The front of a small robot rests on a 10 mm acetal ball, which must roll every way, run dry and stay in when a child lifts the robot. Design its holder.

Take the ball's centre as datum, with y to the rear. The floor is 5 mm below. The flat underside of a 1.6 mm circuit board is 9.4 mm above; it can be drilled, and both its faces can be reached. Two sensors hang from the board in front, each filling x = 5.6 to 11.4 mm on its side and y = −15.8 to −5.6 mm.

The ball carries 1.1 N. The robot crosses mat edges 1 mm high, and there will be dust and hair. The ball goes in from below, by hand. We build 5,000 robots a year, with one holder each.

The ball has to snap in, so a slot from front to back splits the socket into two jaws, one on each side. Their lips stand 4.65 mm from the centre, and each jaw springs 0.35 mm as the 5 mm radius passes. Reckoned as a flat strip 2.15 mm thick and 9.3 mm long, it strains 1.5 × 2.15 × 0.35/9.3² = 1.3%. Its curve more than doubles that: the jaw is an arc of 110°, whose inner edges lie 2.4 mm from its neutral axis, and they strain 3 × 2.4 × 0.35/9.3² = 2.9%. Moulded PA6 takes this, and runs dry against acetal.

The load goes into a shallow dish of 5.5 mm radius over the ball, so contact stays near the pole. The slot flares at both mouths.

The jaws end 3.3 mm below the centre, which leaves 1.7 mm over the floor. The body is 14.6 mm across and clears the sensors' corners by 0.6 mm; the flange clears them by 0.3 mm.

A 2.5 mm flange takes two M2 screws, 19 mm apart. Windows through it let the mould form the lips' upper faces without slides.

The part in CadQuery (millimetres):

```python
"""Caster holder."""

import math
import cadquery as cq

DRAFT = 1  # degrees, on moulded walls
SHUT_OFF = 3  # degrees, on the edges of openings where a mould's halves slide shut on each other
SHUT_OFF_SLOPE = math.tan(math.radians(SHUT_OFF))
BOARD_T = 1.6
M2_CLEAR = 2.3
WHEEL_D = 42
AXLE_Z = WHEEL_D / 2
MOTOR_H = 10
DECK_Z = AXLE_Z - MOTOR_H / 2  # the chassis board's top
BELLY_Z = DECK_Z - BOARD_T
BALL_D = 10
CASTER_D, CASTER_BORE, CASTER_SLOT, CASTER_FLARE, CASTER_DROP = 14.6, 10.3, 5.4, 35, 3.3  # CASTER_FLARE: degrees, of the slot's mouths
FLANGE_T, CASTER_SCREW_X, CASTER_EAR_D = 2.5, 9.5, 5.2
LIP_X, LIP_W, LIP_DOWN, WINDOW_IN, WINDOW_OUT = 4.65, 4.4, 2.15, 4.3, 5.3  # the lips that the ball snaps past
DISH_R, DISH_DEEP = 2.9, 0.8
FLANGE_TOP = BELLY_Z - BALL_D / 2  # above the ball's centre


def caster_windows():
    """The room above each lip, open through the flange."""
    high = FLANGE_TOP + LIP_DOWN
    flare = high * SHUT_OFF_SLOPE
    side = (
        cq.Workplane("YZ")
        .polyline([(-LIP_W / 2, -LIP_DOWN), (LIP_W / 2, -LIP_DOWN), (LIP_W / 2 + flare, FLANGE_TOP), (-LIP_W / 2 - flare, FLANGE_TOP)])
        .close()
        .extrude(CASTER_D)
    )
    return (
        cq.Workplane("XZ")
        .polyline([(WINDOW_IN, -LIP_DOWN), (LIP_X, -LIP_DOWN), (WINDOW_OUT, -1.15), (WINDOW_OUT + 0.15, FLANGE_TOP), (WINDOW_IN - flare, FLANGE_TOP)])
        .close()
        .extrude(LIP_W, both=True)
        .intersect(side)
        .mirror("YZ", union=True)
    )


roof = FLANGE_TOP - FLANGE_T
tall = roof + CASTER_DROP
lean = math.asin((CASTER_D - CASTER_EAR_D) / 2 / CASTER_SCREW_X)

holder = (
    cq.Workplane("XZ")
    .polyline([
        (CASTER_BORE / 2 + 0.1, -CASTER_DROP),
        (CASTER_D / 2 - tall * math.tan(math.radians(0.7)), -CASTER_DROP),
        (CASTER_D / 2, roof),
        (CASTER_BORE / 2, roof),
    ])
    .close()
    .revolve(360, (0, 0), (0, 1))
    .faces("<Z")
    .edges(cq.selectors.RadiusNthSelector(-1))
    .chamfer(0.4)
)

# two springy jaws
slot_low = CASTER_SLOT / 2 + 0.15
slot_high = slot_low - tall * math.tan(math.radians(DRAFT))
slot = (
    cq.Workplane("XZ")
    .polyline([(-slot_low, -CASTER_DROP), (slot_low, -CASTER_DROP), (slot_high, roof), (-slot_high, roof)])
    .close()
    .extrude(CASTER_D, both=True)
)
holder = holder.cut(slot)

# the slot flares at both mouths
mouth_x = CASTER_D / 2 * math.tan(math.radians(CASTER_FLARE))
mouth = (
    cq.Workplane("XY", origin=(0, 0, -CASTER_DROP))
    .polyline([(mouth_x, CASTER_D / 2), (-mouth_x, CASTER_D / 2), (-mouth_x / 2, CASTER_D / 4), (mouth_x / 2, CASTER_D / 4)])
    .close()
    .extrude(tall, taper=DRAFT)
)
holder = holder.cut(mouth).cut(mouth.mirror("XZ"))

lips = (
    cq.Workplane("XZ")
    .polyline([
        (LIP_X, -LIP_DOWN),
        (LIP_X, -2.6),
        (WINDOW_OUT, -CASTER_DROP),
        (WINDOW_OUT + 0.3, -CASTER_DROP),
        (WINDOW_OUT + 0.3, -1.15),
        (WINDOW_OUT, -1.15),
    ])
    .close()
    .extrude(LIP_W / 2 - 0.05, both=True)
    .mirror("YZ", union=True)
)
holder = holder.union(lips)

big = (CASTER_D / 2 * math.sin(lean), CASTER_D / 2 * math.cos(lean))
small = (CASTER_SCREW_X + CASTER_EAR_D / 2 * math.sin(lean), CASTER_EAR_D / 2 * math.cos(lean))
flange = (
    cq.Workplane("XY", origin=(0, 0, roof))
    .moveTo(-big[0], big[1])
    .threePointArc((0, CASTER_D / 2), (big[0], big[1]))
    .lineTo(small[0], small[1])
    .threePointArc((CASTER_SCREW_X + CASTER_EAR_D / 2, 0), (small[0], -small[1]))
    .lineTo(big[0], -big[1])
    .threePointArc((0, -CASTER_D / 2), (-big[0], -big[1]))
    .lineTo(-small[0], -small[1])
    .threePointArc((-CASTER_SCREW_X - CASTER_EAR_D / 2, 0), (-small[0], small[1]))
    .close()
    .extrude(FLANGE_T)
)
holder = holder.union(flange)

# the dished seat that the ball runs in
rim = BALL_D / 2 - DISH_DEEP
seat = (
    cq.Workplane("XZ")
    .moveTo(0, BALL_D / 2)
    .radiusArc((DISH_R, rim), BALL_D / 2 + 0.5)
    .lineTo(DISH_R + 0.5, rim)
    .lineTo(DISH_R + 0.6, roof)
    .lineTo(0, roof)
    .close()
    .revolve(360, (0, 0), (0, 1))
)
holder = holder.union(seat)

# cored out
core_r, core_deep = DISH_R - 0.6, FLANGE_T - 0.2
core = cq.Solid.makeCone(
    core_r,
    core_r - core_deep * math.tan(math.radians(5 * DRAFT)),
    core_deep,
    pnt=cq.Vector(0, 0, FLANGE_TOP),
    dir=cq.Vector(0, 0, -1),
)
holder = holder.cut(cq.Workplane(obj=core)).cut(caster_windows())

screws = (
    cq.Workplane("XY", origin=(0, 0, roof))
    .pushPoints([(-CASTER_SCREW_X, 0), (CASTER_SCREW_X, 0)])
    .circle(M2_CLEAR / 2)
    .extrude(FLANGE_T)
)
result = holder.cut(screws)
```
